Design the terminal that joins a wire to a socket contact, at 230 V and 16 A, with at most 45 K of temperature rise. Datum is the back face of the contact's pad, at its centre.

The pad is bronze, 6.4 mm square and 0.6 thick, with a 3.7 mm hole. The joint to it is permanent. In front, a plastic post 3.8 mm across ends 1.0 mm from the datum and takes the push of the screwdriver. Behind the pad lies a 2 mm plastic cover with a 6.2 mm square hole, through which the terminal stands.

The wire is 2.5 mm² in a 2.5 mm ferrule and arrives crosswise behind the cover. An M3 x 6 screw, driven from behind with 0.5 N m, clamps it, and it must come undone again.

The earth terminal, 6 mm square and turned 15 degrees, has its centre 9.2 mm along the wire's axis and 8.1 across. Keep 3 mm of air to it. We need 200,000 a year.

One end is riveted for good and the other must open again, so the piece is a tubular spigot on a square pillar.

The spigot is 3.6 mm outside and 2.8 inside. Rolled over the pad, it forms a rim 4.8 mm across and 0.4 thick, which with the 0.6 mm pad just reaches the plastic post. Its section of 4.0 mm² carries 16 A at 4 A/mm². Rolling asks for ductile brass, C260, and that suits cold heading at 200,000 a year; the holes are drilled and tapped afterwards.

The 6 mm square sits in the cover's 6.2 mm hole, which takes the screw's torque. It leaves 4.4 mm of air to the earth terminal.

The 3.2 mm wire hole lies 4.3 mm behind the pad, so its edge clears the cover by 0.7 mm. Behind it remain 3.1 mm of thread, six turns. The screw clamps with about 500 / (0.2 x 3) = 830 N, and the two 1.4 mm walls beside the hole see 830 / (2 x 1.4 x 6) = 49 MPa.

The model, in FreeCAD:

```python
"""Socket terminal."""

import FreeCAD as App
import Part
from FreeCAD import Vector

STRIP_T = 0.6
TERMINAL_W, TERMINAL_R, TERMINAL_L, TERMINAL_TAP, WIRE_HOLE, WIRE_AT = 6, 0.6, 9, 4.7, 3.2, 4.3
SPIGOT_D, SPIGOT_BORE, ROLL_D, ROLL_H = 3.6, 2.8, 4.8, 0.4
M3 = 3


def ring(r0, r1, z0, z1):
    outer = Part.makeCylinder(r1, z1 - z0, Vector(0, 0, z0))
    return outer.cut(Part.makeCylinder(r0, z1 - z0, Vector(0, 0, z0)))


def pillar():
    """A square terminal under z = 0, with a cross hole for the wire and a tapped hole for its screw."""
    tapped = TERMINAL_TAP - TERMINAL_L
    body = Part.makeBox(TERMINAL_W, TERMINAL_W, TERMINAL_L, Vector(-TERMINAL_W / 2, -TERMINAL_W / 2, -TERMINAL_L))
    body = body.makeFillet(TERMINAL_R, [e for e in body.Edges if e.BoundBox.ZLength > TERMINAL_L / 2])
    body = body.cut(Part.makeCylinder(M3 / 2, TERMINAL_TAP, Vector(0, 0, -TERMINAL_L)))
    body = body.cut(Part.makeCylinder(1.25, 0.8, Vector(0, 0, tapped)))
    body = body.cut(Part.makeCone(1.25, 0, 0.75, Vector(0, 0, tapped + 0.8)))
    return body.cut(Part.makeCylinder(WIRE_HOLE / 2, 2 * TERMINAL_W, Vector(-TERMINAL_W, 0, -WIRE_AT), Vector(1, 0, 0)))


set_head = True

bore, flange = SPIGOT_BORE / 2, ROLL_H * (ROLL_D ** 2 - SPIGOT_BORE ** 2) / (SPIGOT_D ** 2 - SPIGOT_BORE ** 2)
terminal = pillar()
terminal = terminal.fuse(ring(bore, SPIGOT_D / 2, 0, STRIP_T))
terminal = terminal.fuse(ring(bore, ROLL_D / 2, STRIP_T, STRIP_T + ROLL_H) if set_head else ring(bore, SPIGOT_D / 2, STRIP_T, STRIP_T + flange))

result = terminal.removeSplitter()
Part.show(result)
```
